A machine's table rides on two covered rails, and this part links the ball blocks under each fixed cover to the table above it. With x from the rail's middle, y from the part's middle and z from the floor: two blocks, 44 mm wide, have their tops at z = 678 and y = ±60, with M5 threads 32 × 36 mm apart. The cover is 150 mm wide, from z = 662 to 690; the table's underside is at 694 and the deck's skin at 651. A belt, its pulley and its idler fork fill x = 24 to 60 up to z = 679. A 4.76 mm belt plate, threaded M4 at y = ±48, z = 676, needs a seat at x = 63.8. End buffers, 20 mm across, strike at x = -42, z = 671 with 1,000 N. The table presses with up to 350 N; 80 a year.

The cover lies between blocks and table, so the part has to reach round its edges. I mill it from a 190 × 200 × 39 mm block of 6061-T6, from both sides.

A 9 mm web sits on the blocks and passes under the cover. Grooves 12 mm wide clear the cover's lips, and outside them 12 mm lugs rise to the table, with four M5 threads. Each lug hangs on a 5 mm strip under the groove.

One leg is wide. Its inner face, at x = -22, is the edge that lines up both blocks, and its solid ends meet the buffers. A pocket between them saves weight. On the other side a tunnel with its roof at z = 681 clears the idler fork by 2 mm, and the leg's inner face seats the belt plate. The web is only 6 mm thick there: 350 × 67/(200 × 6²/6) = 20 MPa, even if one lug took everything.

The model, in CadQuery:

```python
"""Y saddle."""

import cadquery as cq

HEAVY = 4.76
FRAME_TOP = 640
DECK_THICK = 10
DECK = FRAME_TOP + DECK_THICK
GUIDE_20_WIDTH, GUIDE_20_HEIGHT, GUIDE_20_HOLES_X, GUIDE_20_HOLES_Y = 44, 30, 36, 32
RAIL_SHOULDER = 2
PULLEY_D = 30.7
BELT_BACK = 1.7
BELT_OUT = PULLEY_D / 2 + BELT_BACK
FORK_WIDTH = 29
Y_RAIL_Z = DECK - RAIL_SHOULDER
Y_COVER_TOP = 690
Y_COVER_LIP = 28
Y_BELT_X = 42
Y_BELT_Z = DECK + FORK_WIDTH / 2
Y_BLOCK_PITCH = 120
TABLE_Z = 694
SADDLE_WIDTH, SADDLE_LENGTH, SADDLE_LOW, SADDLE_WEB, SADDLE_LUG = 190, 200, 655, 9, 12
PITCH = {3: 0.5, 4: 0.7, 5: 0.8, 6: 1, 8: 1.25, 10: 1.5, 12: 1.75}
CLEARANCE = {3: 3.4, 4: 4.5, 5: 5.5, 6: 6.6, 8: 9, 12: 13.5}
COUNTERBORE = {3: 6.5, 4: 8, 5: 10, 6: 11, 8: 15}


def pair(pitch, middle=0):
    return (middle - pitch / 2, middle + pitch / 2)


SADDLE_SEAT, SADDLE_LEG = Y_RAIL_Z + GUIDE_20_HEIGHT, Y_BELT_X + BELT_OUT + HEAVY
SADDLE_FLOOR, SADDLE_INSIDE, SADDLE_EDGE, SADDLE_ROOF = SADDLE_SEAT + SADDLE_WEB, SADDLE_WIDTH / 2 - SADDLE_LUG, GUIDE_20_WIDTH / 2, SADDLE_SEAT + 3
SADDLE_GROOVE, SADDLE_GROOVE_Z = 12, Y_COVER_TOP - Y_COVER_LIP - 2
SADDLE_SCREWS = [(x, y + d) for x in pair(GUIDE_20_HOLES_Y) for y in pair(Y_BLOCK_PITCH) for d in pair(GUIDE_20_HOLES_X)]
SADDLE_TAPS = [(x, y) for x in pair(SADDLE_WIDTH - SADDLE_LUG) for y in pair(SADDLE_LENGTH - 40)]
SADDLE_PLATE_SCREWS = [(y, Y_BELT_Z + 11.5) for y in pair(96)]


def make_y_saddle():
    """Its wide leg is the edge for the blocks, and meets the buffers."""
    side = SADDLE_WIDTH / 2
    groove = SADDLE_INSIDE - SADDLE_GROOVE
    section = [
        (-side, SADDLE_LOW),
        (-SADDLE_EDGE, SADDLE_LOW),
        (-SADDLE_EDGE, SADDLE_SEAT),
        # the tunnel for belt, idler and pulley
        (SADDLE_EDGE, SADDLE_SEAT),
        (SADDLE_EDGE, SADDLE_ROOF),
        (SADDLE_LEG, SADDLE_ROOF),
        (SADDLE_LEG, SADDLE_LOW),
        (side, SADDLE_LOW),
        (side, TABLE_Z),
        # grooves for the cover's lips
        (SADDLE_INSIDE, TABLE_Z),
        (SADDLE_INSIDE, SADDLE_GROOVE_Z),
        (groove, SADDLE_GROOVE_Z),
        (groove, SADDLE_FLOOR),
        (-groove, SADDLE_FLOOR),
        (-groove, SADDLE_GROOVE_Z),
        (-SADDLE_INSIDE, SADDLE_GROOVE_Z),
        (-SADDLE_INSIDE, TABLE_Z),
        (-side, TABLE_Z),
    ]
    saddle = cq.Workplane("XZ").polyline(section).close().extrude(SADDLE_LENGTH / 2, both=True)

    pocket = (
        cq.Workplane("XY", origin=((-63 - 30) / 2, 0, SADDLE_LOW))
        .rect(63 - 30, SADDLE_LENGTH - 30)
        .extrude(SADDLE_SEAT - SADDLE_LOW)
        .edges("|Z")
        .fillet(9)
    )
    saddle = saddle.cut(pocket)

    return (
        saddle.copyWorkplane(cq.Workplane("XY", origin=(0, 0, SADDLE_FLOOR)))
        .pushPoints(SADDLE_SCREWS)
        .cboreHole(CLEARANCE[5], COUNTERBORE[5], 4, depth=SADDLE_WEB)
        # M5 threads 12 deep, with the tap drill going two pitches deeper
        .copyWorkplane(cq.Workplane("XY", origin=(0, 0, TABLE_Z)))
        .pushPoints(SADDLE_TAPS)
        .cboreHole(5 - PITCH[5], 5, 12, depth=12 + 2 * PITCH[5])
        .copyWorkplane(cq.Workplane("YZ", origin=(side, 0, 0)))
        .pushPoints(SADDLE_PLATE_SCREWS)
        .cboreHole(CLEARANCE[4], COUNTERBORE[4], SADDLE_LUG + SADDLE_GROOVE + 3.5, depth=side - SADDLE_LEG)
    )


result = make_y_saddle()
```
